The fixed plate of an orbital drive: it holds the motor below and three idler cranks above. Datum: motor axis x = y = 0, top face z = 0.
- Motor: NEMA 17 face, 22 mm register, M3 screws on a 31 mm square. A counterweight of 38 mm radius turns 1 mm above the top face.
- Cranks: one 608 bearing each (22 mm outside, 7 mm wide), flush with the top, on a 50 mm radius at 30°, 150° and 270°. Centres must agree with the other cranks' seats within about 0.1 mm. Each carries 43 N down, ±36 N, and the cranks must not pull out.
- Posts below: M6 threads at (±48, −46), (±48, 2).
- Spring screws, M5, at (±76, 0), each pulling up with 65 N.
- Fan duct on the rear edge at y 50: M4 screws at x ±28.
- Earth screw M4 at (15, −76); cables tied down at (0, −91) and (28, −91).
- Shaking force 60 N, turning at 1,500 rpm. 2,000 a year.

What matters most is where the bearing seats lie relative to the motor, so they and the 22 mm register are bored in one set-up. The rest is a flat outline, which a laser cuts cheaply from S235; steel also keeps its grip on the bearings when warm. Zinc plating protects it, but the seats and the register are bored after plating and oiled: 8 µm of zinc on the wall would take 0.016 mm off seats that are already 0.01 mm tight, and squeeze the play out of the bearings.

The plate is 10 mm thick. That gives each bearing its full 7 mm and leaves a 3 mm lip below with an 18 mm hole, on which the outer ring rests. Two M3 threads beside each seat take washers that lap the ring and hold it down. The motor's screw heads are sunk 4 mm, clear of the counterweight. The rear edge is thick enough for M4 threads.

The body is 120 × 116 mm. Ears 16 mm wide reach out to the spring screws: 65 N × 16 mm on that section gives about 4 MPa, so strength isn't a concern there. A tongue at the front carries the earth thread and two pairs of holes for cable ties.

The model, in build123d:

```python
"""Bearing plate. Here z = 0 is its underside; the top face, the brief's datum, is at z = 10."""

from math import cos, radians, sin, tan
from build123d import *

CUT = Mode.SUBTRACT


def four(x, y):
    return [(i * x, j * y) for j in (-1, 1) for i in (-1, 1)]


def pairs(x, *ys):
    return [(i * x, y) for y in ys for i in (-1, 1)]


def moved(places, x, y):
    return [(p[0] + x, p[1] + y) for p in places]


POSTS = pairs(48, -46, 2)
DUCT_SCREW_X, DUCT_TAP = 28, 9.5
IDLERS = [(50 * cos(radians(a)), 50 * sin(radians(a))) for a in (30, 150, 270)]
BEARING_W = 7
RELIEF_D = 18
SEAT_D = 21.99
RETAINERS = [(x - side * y, y + side * x) for x, y in IDLERS for side in (-14 / 50, 14 / 50)]  # their washers lap the outer rings
BED, BED_Y, BED_R, BED_T = (120, 116), -8, 20, 10
TONGUE, TONGUE_AT, TONGUE_R, BOND_AT = (48, 40), (14, -78), 4, (15, -76)
SPRINGS = pairs(76, 0)
BED_EARS = (168, 16)
BED_TIES, TIE_HOLE = [(0, -91), (28, -91)], 4
TIE_HOLES = moved(BED_TIES, -5, 0) + moved(BED_TIES, 5, 0)
MOTOR_SCREWS = four(15.5, 15.5)
MOTOR_SINK = 4
SPIGOT_D = 22
TAP_DRILL = {3: 2.5, 4: 3.3, 5: 4.2, 6: 5}
CLEAR = {3: 3.4, 4: 4.5, 6: 6.6}
HEAD_BORE = 6.5


def slab(size, r, z0, z1, draft=0, at=(0, 0), mode=Mode.ADD):
    """A rounded rectangle from z0 to z1, which narrows by the draft."""
    with BuildSketch(Plane.XY.offset(z0)) as outline:
        with Locations(at):
            RectangleRounded(*size, r) if r else Rectangle(*size)
    return extrude(outline.sketch, z1 - z0, taper=draft, mode=mode)


def pegs(places, d, z0, z1, draft=0, mode=Mode.ADD, on=Location(), d1=None):
    """Round pegs from z0 to z1, which narrow by the draft, or to d1."""
    d1 = d - 2 * abs(z1 - z0) * tan(radians(draft)) if d1 is None else d1
    axis = Plane((0, 0, z0), z_dir=(0, 0, z1 - z0))
    peg = Solid.make_cylinder(d / 2, abs(z1 - z0), axis) if d1 == d else Solid.make_cone(d / 2, d1 / 2, abs(z1 - z0), axis)
    add([on * Pos(*p) * peg for p in places], mode=mode)


def holes(places, d, z0, z1, draft=0, on=Location(), d1=None):
    pegs(places, d, z0, z1, draft, CUT, on, d1)


def drilled(places, d, z0, z1, on=Location(), point=140):
    """Blind holes that end in the drill's point."""
    holes(places, d, z0, z1, on=on)
    holes(places, d, z1, z1 + d / 2 / tan(radians(point / 2)) * (1 if z1 > z0 else -1), on=on, d1=0)


def tapped(places, m, z0, z1, on=Location()):
    """Blind threads, drilled 0.4 diameters deeper."""
    drilled(places, TAP_DRILL[m], z0, z1 + 0.4 * m * (1 if z1 > z0 else -1), on)
    holes(places, m, z0, z1, on=on)


BED_BACK = Location((0, BED_Y + BED[1] / 2, BED_T / 2), (-90, 0, 0))

with BuildPart() as bed:
    slab(BED, BED_R, 0, BED_T, at=(0, BED_Y))
    slab(TONGUE, TONGUE_R, 0, BED_T, at=TONGUE_AT)
    slab(BED_EARS, TONGUE_R, 0, BED_T)
    holes(SPRINGS, 5, 0, BED_T)
    holes(TIE_HOLES, TIE_HOLE, 0, BED_T)
    holes(RETAINERS, 3, 0, BED_T)
    holes([(0, 0)], SPIGOT_D, 0, BED_T)
    holes(IDLERS, RELIEF_D, 0, BED_T)
    holes(IDLERS, SEAT_D, BED_T - BEARING_W, BED_T)
    holes(MOTOR_SCREWS, CLEAR[3], 0, BED_T)
    holes(MOTOR_SCREWS, HEAD_BORE, BED_T - MOTOR_SINK, BED_T)
    holes(POSTS, CLEAR[6], 0, BED_T)
    holes([BOND_AT], 4, 0, BED_T)
    tapped(pairs(DUCT_SCREW_X, 0), 4, 0, -DUCT_TAP, BED_BACK)

result = bed.part
```
